The ceiling brace of a support pole needs a leg that slides in the tube below and sets the pole's height in steps.

Take the lower end of that tube as datum. It is 722 mm long with a 34.6 mm bore, and has 8.5 mm cross holes at 10, 175 and 615 mm. An 8 mm pin through the top hole carries the leg. A pin may also pass through either lower hole, and the leg must not block it. Fully lowered, the brace's underside, 40 mm wide with edges rounded to 3 mm and so flat over 34 mm, must not touch the tube, nor may the joint between leg and brace.

The leg must draw out by at least 590 mm and keep 100 mm inside. A jack with 170 mm of stroke covers the gaps between steps, at 2 mm a turn. Loads: 1.7 kN of thrust and, under a sideways pull of 450 N on the pole, 130 N m of bending at the tube's rim, and up to 170 N m at the brace. 20,000 a year, for damp rooms.

The tube's holes are 165 and 440 mm apart, both multiples of 55 mm. A row at 55 mm pitch therefore always lines up with every pin. The jack then needs at most 28 turns between steps.

Twelve 8.5 mm holes, the first 10 mm from the lower end, let the leg out by 605 mm with 117 mm still inside. It is 726 mm long, so the brace stays 4 mm above the tube, clear of the weld.

I choose 34 × 1.5 mm S355 tube, with 0.6 mm of play before coating. Drawn right out, a hole lies 3 mm above the tube's rim. There 130 N m on about 830 mm³ gives 157 MPa. The 170 N m at the brace gives 143 MPa in the tube itself; the joint to the brace is weaker, with slight local yielding expected at 450 N, and needs an endurance test.

The row is drilled in one jig from the lower end. The tube is then welded to the brace, plated and powder coated.

The part in CadQuery (millimetres):

```python
"""Spigot."""

import cadquery as cq

SPIGOT_D, SPIGOT_WALL = 34, 1.5
EXTENSION_L = 722
WELD_GAP = 4  # the extension ends below the spigot's weld, so that only the pin locates the brace
HOLE_D, HOLE_PITCH, HOLES = 8.5, 55, 12  # in the spigot
HOLE_END = 10  # both pins sit deep, so that a tube that merely stands on one still overlaps by over 100
SPIGOT_L = EXTENSION_L + WELD_GAP
SPIGOT_HOLES = [HOLE_END + k * HOLE_PITCH for k in range(HOLES)]
d = SPIGOT_D
wall = SPIGOT_WALL
length = SPIGOT_L
hole_d = HOLE_D
holes = SPIGOT_HOLES

piece = cq.Workplane("XY").circle(d / 2).circle(d / 2 - wall).extrude(length)
pins = (
    cq.Workplane("XZ")
    .pushPoints([(0, z) for z in holes])
    .circle(hole_d / 2)
    .extrude(d, both=True)
)

result = piece.cut(pins)
```
